Background: one finger of a small gripper is driven by a servo. This piece carries the other finger and makes it mirror the first. It turns on a fixed bush on the servo's case; heights are from the case's face.

Requirements:
- Turn on a stainless bush, 7.42 mm across, with a flange 9 mm across from z = 4.6 to 5.3. The bush stands in a seat 10.5 mm across and 0.6 mm deep.
- Mesh with an anodised aluminium gear 25.4 mm away: 25 teeth, module 1, 20°, profile shift 0.2, teeth from z = 2.3 to 6.8. The ratio is 1:1.
- Carry a finger plate at z = 7.3 on four M2 screws, 16.66 mm circle. The plate overlaps the other gear's teeth.
- Pass 0.135 N m in use, and up to 1.37 N m if this finger jams.
- Run without grease. Little tilt is allowed, as it shows at the fingertip.
- 400 a year.

Running dry on steel and against anodised aluminium points to acetal. The gear is turned, reamed and hobbed from bar.

In use the teeth carry 0.135 / 0.0125 = 11 N, about 7 MPa at the root over the 4.5 mm face. A jam at stall brings about 70 MPa, close to acetal's yield strength. I accept that in a cheap, easily changed piece.

Tilt is kept down by a long bore. The 10 mm hub reaches 0.5 mm below the case's face into its seat, and the 7.5 mm bore runs up to the flange, about 5 mm in all, with 0.08 mm of play. The flange sits in a 9.5 mm counterbore and leaves 0.1 mm of float each way.

A boss 21 mm across lifts the finger plate 0.5 mm above the teeth, so that it passes over the other gear. Four M2 threads through boss and rim hold it.

The model, in FreeCAD:

```python
"""Idler gear."""

import math
import FreeCAD as App
import Part
from FreeCAD import Vector

M2 = 2
PATTERN_R = 8.33
EDGE_BREAK = 0.3
SEAT_DEPTH = 0.6
HORN_D = 21
HORN_T = 4.5
HORN_HUB_D = 10
HORN_LIFT = 0.3
BUSH_TOP = 5.3
BUSH_D = 7.5
BUSH_FLANGE_T = 0.7
BUSH_ROOM_D = 9.5
GEAR_FLOAT = 0.1
GEAR_TEETH, GEAR_MODULE, GEAR_SHIFT, GEAR_BACKLASH, PRESSURE_ANGLE = 25, 1, 0.2, 0.1, 20
GEAR_H = 7.3
GEAR_BOSS = 0.5  # carries the finger plate clear of the other gear's teeth


def polar(radius, angle):
    return radius * math.cos(math.radians(angle)), radius * math.sin(math.radians(angle))


DIAMOND = [polar(PATTERN_R, a) for a in range(0, 360, 90)]


def wheel_foot(play):
    """Where the hub ends: over the case on an output, in the case's seat on a pivot bush."""
    return HORN_LIFT if play is None else play - SEAT_DEPTH


GEAR_TIP_R = GEAR_MODULE * (GEAR_TEETH / 2 + 1 + GEAR_SHIFT)


def gear_rim():
    """Involute teeth, the first on +x."""
    pitch_r, alpha = GEAR_MODULE * GEAR_TEETH / 2, math.radians(PRESSURE_ANGLE)
    base_r, root_r = pitch_r * math.cos(alpha), GEAR_TIP_R - 2.25 * GEAR_MODULE
    thickness = GEAR_MODULE * (math.pi / 2 + 2 * GEAR_SHIFT * math.tan(alpha)) - GEAR_BACKLASH

    def flank(radius, centre, side):
        roll = math.acos(min(base_r / radius, 1))
        half = thickness / (2 * pitch_r) + math.tan(alpha) - alpha - math.tan(roll) + roll
        return polar(radius, centre + side * math.degrees(half))

    def arc(*points):
        return Part.Arc(*[Vector(x, y, 0) for x, y in points]).toShape()

    edges = []
    step = 360 / GEAR_TEETH
    for centre in (k * step for k in range(GEAR_TEETH)):
        edges.append(arc(*[flank(r, centre, -1) for r in (root_r, pitch_r, GEAR_TIP_R)]))
        edges.append(arc(flank(GEAR_TIP_R, centre, -1), polar(GEAR_TIP_R, centre), flank(GEAR_TIP_R, centre, 1)))
        edges.append(arc(*[flank(r, centre, 1) for r in (GEAR_TIP_R, pitch_r, root_r)]))
        edges.append(arc(flank(root_r, centre, 1), polar(root_r, centre + step / 2), flank(root_r, centre + step, -1)))
    return Part.Face(Part.Wire(edges))


top = GEAR_H
play = GEAR_FLOAT
boss = GEAR_BOSS
foot = wheel_foot(play)

rim = gear_rim().translated(Vector(0, 0, top - boss - HORN_T)).extrude(Vector(0, 0, HORN_T))
plate = Part.makeCylinder(HORN_D / 2, boss, Vector(0, 0, top - boss))
hub = Part.makeCylinder(HORN_HUB_D / 2, top - foot, Vector(0, 0, foot))
body = rim.multiFuse([plate, hub]).removeSplitter()

room_depth = top - BUSH_TOP + BUSH_FLANGE_T + play
mouth = BUSH_D / 2
cutters = [
    Part.makeCylinder(BUSH_D / 2, top - foot, Vector(0, 0, foot)),
    Part.makeCylinder(BUSH_ROOM_D / 2, room_depth, Vector(0, 0, top - room_depth)),
    Part.makeCone(mouth + EDGE_BREAK, mouth, EDGE_BREAK, Vector(0, 0, foot)),
]
for x, y in DIAMOND:
    cutters.append(Part.makeCylinder(M2 / 2, top - foot, Vector(x, y, foot)))

result = body.cut(cutters).removeSplitter()
Part.show(result)
```
